A gear motor hangs below a round housing under our wafer robot and turns with it. Design the adapter plate between the two.

The housing's lower rim is your datum. It is 100 mm outside and 82 mm inside, with four M4 threads on a 91 mm circle, 11 mm deep. The motor is 60 mm square with 5 mm corners. It has a 50 mm pilot and four M5 threads, 12 mm deep, on a 70 mm circle at its corners. Its 12 mm shaft stands 40 mm above its face and must run true to the housing, because it enters a rigid coupling. That coupling begins 18 mm above the rim, and its M6 set screw is 8.5 mm further up.

The motor gives 5 N·m, with peaks of 10 N·m, and weighs 1.3 kg. It goes on the plate first, then both go on the housing. Dry air; ten a year.

The rigid coupling asks for a true shaft, so the plate centres the motor by its pilot in a 50 mm bore. It is a 100 mm disc, milled from aluminium 6061-T6. Its rim is lined up with the housing's before tightening.

At 8 mm thick, 32 mm of shaft stands above the rim, so 14 mm sits in the coupling and the set screw bears fully on it. A 12 mm plate would leave 10 mm, and the screw's edge, at 11.5 mm, would miss the shaft. The 8 mm also suits 16 mm long screws, which get 8 mm of thread in both motor and housing.

The M5 screws enter from above, and their heads lie inside the housing's bore. The M4 holes are turned 45° from them, to the middle of the motor's sides. There the screw heads have 12 mm beside the motor; at its corners they would have under 2 mm.

At 10 N·m each M4 screw takes only 10 / (4 × 0.0455) = 55 N.

The model, in OpenSCAD:

```openscad
// Reach motor plate. The motor's face lies on z = 0, the housing's lower rim on z = 8.

$fn = 96;

CLEAR_4 = 4.5;
CLEAR_5 = 5.5;
MOTOR_PILOT = 50;
MOTOR_CIRCLE = 70;
CUP_D = 100;
CUP_CIRCLE = 91;
MOTOR_PLATE_T = 8;
eps = 0.01;

// A bolt circle, straddling the axes unless a start angle is given.
module bolt_circle(d, count, start = undef) {
    first = is_undef(start) ? 180 / count : start;
    for (k = [0 : count - 1])
        rotate([0, 0, first + 360 * k / count])
            translate([d / 2, 0, 0])
                children();
}

module bore(d, start, end) {
    translate([0, 0, start - eps])
        cylinder(d = d, h = end - start + 2 * eps);
}

module ring(outside, inside, length) {
    difference() {
        cylinder(d = outside, h = length, $fn = 192);
        bore(inside, 0, length, $fn = 192);
    }
}

difference() {
    ring(CUP_D, MOTOR_PILOT, MOTOR_PLATE_T);
    bolt_circle(MOTOR_CIRCLE, 4) bore(CLEAR_5, 0, MOTOR_PLATE_T);
    bolt_circle(CUP_CIRCLE, 4, start = 0) bore(CLEAR_4, 0, MOTOR_PLATE_T);
}
```
